Cover a wet, spinning roller brush, 160 mm across, so that it doesn't throw water over the robot. From the brush's axis, x forwards and z up, a 56 mm motor lies along it at z = 110 and can slide up by 2.5 mm. Behind, a beam with its rear face at x = -80.8 runs from z = 62 to 92; it takes M4 screws, and arms 12 mm thick leave it rearwards at the brush's middle and 200 mm to either side. Two 8 mm end plates, 1,506 mm over their outer faces, can be shaped and threaded to suit the cover. A water valve is to hang on its back, on two M4 screws 48 mm apart, and the motor's lead must enter. The front must come down past the axis, but stay 20 mm above the glass, which is 80 mm below it. It is lifted with the brush, so mass counts. Thirty a year.

One constant section over the whole length suits folded sheet. I use 1.2 mm 5052, which stays light at 1,510 mm long, 2 mm past each end plate. Four bends lead it from the beam up over the motor and down in front to 40 mm below the axis, which is 40 mm above the glass.

The ridge stands at z = 145, so the sheet clears the raised motor by 3 mm. In front it passes the bristles at 9 mm. The back lies on the beam's rear face with twelve 5 mm holes, of which two also take the valve. Three notches, 15 mm wide and 34 high, are open at the lower edge, so the hood drops over the arms from above once the brush is complete. Six screws at each end go into the end plates' edges, which also stiffens the sheet. A 20 mm hole takes a grommet for the lead.

The model, in build123d:

```python
"""Hood, drawn along x, with y forwards and z up from the glass; the brush's axis lies at y = 522, z = 80."""

import math
from build123d import *

SHEET = 1.5
BEND_R = 2
GROMMET_D = 20
HOOD_X, BEAM_Z = 440, 142
HOOD_T = 1.2
HOOD_PROFILE = [(HOOD_X, BEAM_Z), (HOOD_X, 185), (498, 225), (542, 225), (596, 170), (622, 40)]
HOOD_SCREW_Y, HOOD_SCREW_Z = (-710, -595, -480, -260, -100, 100, 260, 480, 595, 710), 160
END_Y, END_T = 745, 8
END_SCREWS = [(1, 16), (1, 56), (2, 20), (3, 36), (4, 30), (4, 100)]  # face of the hood, distance along it
VALVE_Y = -330
VALVE_EARS = 24
SWING_ARM_Y = 200
SWING_ARM_T = 12
BEAM_H = 30
HOOD_GROMMET = (500, 38)
CLEAR = {2: 2.4, 3: 3.4, 4: 4.5, 5: 5.5, 6: 6.6, 8: 9, 12: 13.5}  # clearance holes
X = Vector(1, 0, 0)
Z = Vector(0, 0, 1)
UP = (Align.CENTER, Align.CENTER, Align.MIN)
CUT = Mode.SUBTRACT


def facing(at, way):
    """A place whose z points along way."""
    return Plane(Vector(at), z_dir=way).location


def boss(points, d, length, way=Z, mode=Mode.ADD):
    with Locations(*(facing(p, way) for p in points)):
        Cylinder(d / 2, length, align=UP, mode=mode)


def holes(points, d, depth, way=Z):
    boss(points, d, depth, way, CUT)


def rounded(points, radius=0):
    """A polygon with rounded corners; a third number is that corner's own radius."""
    with BuildSketch() as sketch:
        turning = sum(a[0] * b[1] - a[1] * b[0] for a, b in zip(points, points[1:] + points[:1]))
        Polygon(*(p[:2] for p in points[::1 if turning > 0 else -1]), align=None)
        for p in points:
            if r := p[2] if len(p) > 2 else radius:
                fillet(sketch.vertices().sort_by_distance((*p[:2], 0))[0], r)
    return sketch.sketch


def flats(profile, sheet=SHEET):
    """For a section given by its outer face, the metal on the right: each flat's plane and length, and the turn after it (right is positive)."""
    points = [Vector(0, *p) for p in profile]
    ways = [(b - a).normalized() for a, b in zip(points, points[1:])]
    turns = [math.degrees(math.atan2(b.cross(a).X, a.dot(b))) for a, b in zip(ways, ways[1:])] + [0]
    back = [0] + [(BEND_R + sheet * (t > 0)) * math.tan(math.radians(abs(t) / 2)) for t in turns]
    return [(Plane(a + way * back[k], x_dir=X, z_dir=X.cross(way)), (b - a).length - back[k] - back[k + 1], turns[k])
            for k, (a, b, way) in enumerate(zip(points, points[1:], ways))]


def fold(profile, spans, place=Location(), sheet=SHEET):
    """Flats and bends along a profile; spans are the sheet's ends in x at each point of it."""
    for (plane, length, turn), (a, b), (c, d) in zip(flats(profile, sheet), spans, spans[1:]):
        here = place * plane.location
        if length > 0.01:
            extrude(here * rounded([(a, 0), (b, 0), (d, length), (c, length)]), -sheet)
        if turn:
            edge = Location((0, length, 0), (90, 0, 0)) * rounded([(c, -sheet), (d, -sheet), (d, 0), (c, 0)])
            axis = Axis((0, length, -sheet - BEND_R), -X) if turn > 0 else Axis((0, length, BEND_R), X)
            revolve(here * edge, axis.located(here), abs(turn))


def pierce(plane, spots, d):
    holes([plane.from_local_coords((*p, 0)) for p in spots], d, SHEET, -plane.z_dir)


def cut_out(plane, width, low, high, r, middle=0):
    a, b = middle - width / 2, middle + width / 2
    extrude(plane * rounded([(a, low), (b, low), (b, high), (a, high)], r), -SHEET, mode=CUT)


BEAM_FEET = (-SWING_ARM_Y, 0, SWING_ARM_Y)
HOOD_HOLE_Y = (*HOOD_SCREW_Y, VALVE_Y - VALVE_EARS, VALVE_Y + VALVE_EARS)
HOOD_FLATS = [plane for plane, _, _ in flats(HOOD_PROFILE, HOOD_T)]
HOOD_HALF = END_Y + END_T
HOOD_HOLES = [(0, [(-y, HOOD_SCREW_Z - BEAM_Z) for y in HOOD_HOLE_Y], 5), (1, [(-HOOD_GROMMET[0], HOOD_GROMMET[1])], GROMMET_D)]
HOOD_HOLES += [(flat, [(s * (END_Y + END_T / 2), along) for s in (-1, 1)], CLEAR[4]) for flat, along in END_SCREWS]
HOOD_NOTCH, HOOD_SPANS = (SWING_ARM_T + 3, BEAM_H + 4), [(-HOOD_HALF - 2, HOOD_HALF + 2)] * len(HOOD_PROFILE)

with BuildPart() as part:
    fold(HOOD_PROFILE, HOOD_SPANS, sheet=HOOD_T)
    for flat, spots, d in HOOD_HOLES:
        pierce(HOOD_FLATS[flat], spots, d)
    for y in BEAM_FEET:
        cut_out(HOOD_FLATS[0], HOOD_NOTCH[0], -5, HOOD_NOTCH[1], 2, -y)

result = part.part
```
